Two of these, one on each side, hold up a plate from which a floor scrubber's two lift actuators hang, and each must bear up to 400 N, upward or downward. From the chassis top, the robot's centreline and the plate's middle, the plate's underside is 187 mm up, and both chassis and plate are held by M5 screws 52 mm out and 26 mm fore and aft. A spring and the actuators fill the space to 34 mm out; a tank begins 63 mm out and 42 mm behind, and a battery 43 mm ahead. The actuators' pins, with 10 mm heads, are pushed in from the side 22 mm ahead and 20 mm behind at 167 mm height, and their 4 mm leads leave at 120 mm; 8,000 are needed a year.

Spring and actuators need the middle, so the post is a channel with its back to them. The web stands 39 mm out, and both flanges point outward to 60 mm, 3 mm short of the tank. It is 76 mm deep and fits between battery and tank.

S235 sheet, 3 mm thick, is ample. When the post is pulled, the load passes from web to screws over 11.5 mm: 400 × 11.5/(76 × 9/6) = 40 MPa in the bend.

Screws reach the flanges from above and below, where no spanner fits inside, so clinch nuts are pressed into them. Two 14 mm holes in the web let the actuators' pins through at assembly, and two 10 mm holes take grommets for the leads. All holes are symmetrical fore and aft, so one part, turned round, serves both sides.

CAD program (FreeCAD, mm):

```python
"""Gantry post, as it stands on the left. The origin is on the floor under the drive axle, and the front is toward -y; the brief's datum lies at x = 0, y = -66, z = 169."""

import FreeCAD as App
import Part
from FreeCAD import Vector

WALL = 3
DECK_Z = 172
CHASSIS_Z = DECK_Z - WALL
PLATE_3 = 3
CLINCH = {3: (4.2, 6.3, 1.5), 4: (5.4, 7.9, 2), 5: (6.4, 8.7, 2)}  # hole, body and height of a self-clinching nut
NUT_5 = CLINCH[5][0]
LUG_H = 20
GANTRY_Z = 356
GANTRY_X, GANTRY_Y = 39, (-104, -28)
GANTRY_BOLTS = [(s * 52, y) for s in (1, -1) for y in (-92, -40)]
ACTUATOR_LEAD_Z = 289
SMALL_GROMMET = 10
BOTH = (1, -1)

CASE_EYE_Z = GANTRY_Z - LUG_H
GANTRY_MID = sum(GANTRY_Y) / 2
POST_WAYS = [(GANTRY_MID + s * 21.5, ACTUATOR_LEAD_Z) for s in BOTH]

x, (y0, y1) = GANTRY_X, GANTRY_Y


def rounded_block(inset, r):
    """Block within the post's outline, open side at x + 21, with its two long edges at the web rounded."""
    block = Part.makeBox(21 - inset, y1 - y0, GANTRY_Z - CHASSIS_Z - 2 * inset, Vector(x + inset, y0, CHASSIS_Z + inset))
    bends = [e for e in block.Edges
             if abs(e.CenterOfMass.x - x - inset) < 1e-6 and abs(e.CenterOfMass.y - GANTRY_MID) < 1e-6]
    return block.makeFillet(r, bends)


# sheet bent with an inside radius of its thickness
post = rounded_block(0, 2 * PLATE_3).cut(rounded_block(PLATE_3, PLATE_3))

holes = [Part.makeCylinder(NUT_5 / 2, GANTRY_Z - CHASSIS_Z + 2, Vector(u, v, CHASSIS_Z - 1)) for u, v in GANTRY_BOLTS[:2]]
holes += [Part.makeCylinder(14 / 2, PLATE_3 + 2, Vector(x - 1, GANTRY_MID + s * 21.5, CASE_EYE_Z), Vector(1, 0, 0)) for s in BOTH]
holes += [Part.makeCylinder(SMALL_GROMMET / 2, PLATE_3 + 2, Vector(x - 1, y, z), Vector(1, 0, 0)) for y, z in POST_WAYS]
for hole in holes:
    post = post.cut(hole)

result = post.removeSplitter()
Part.show(result)
```
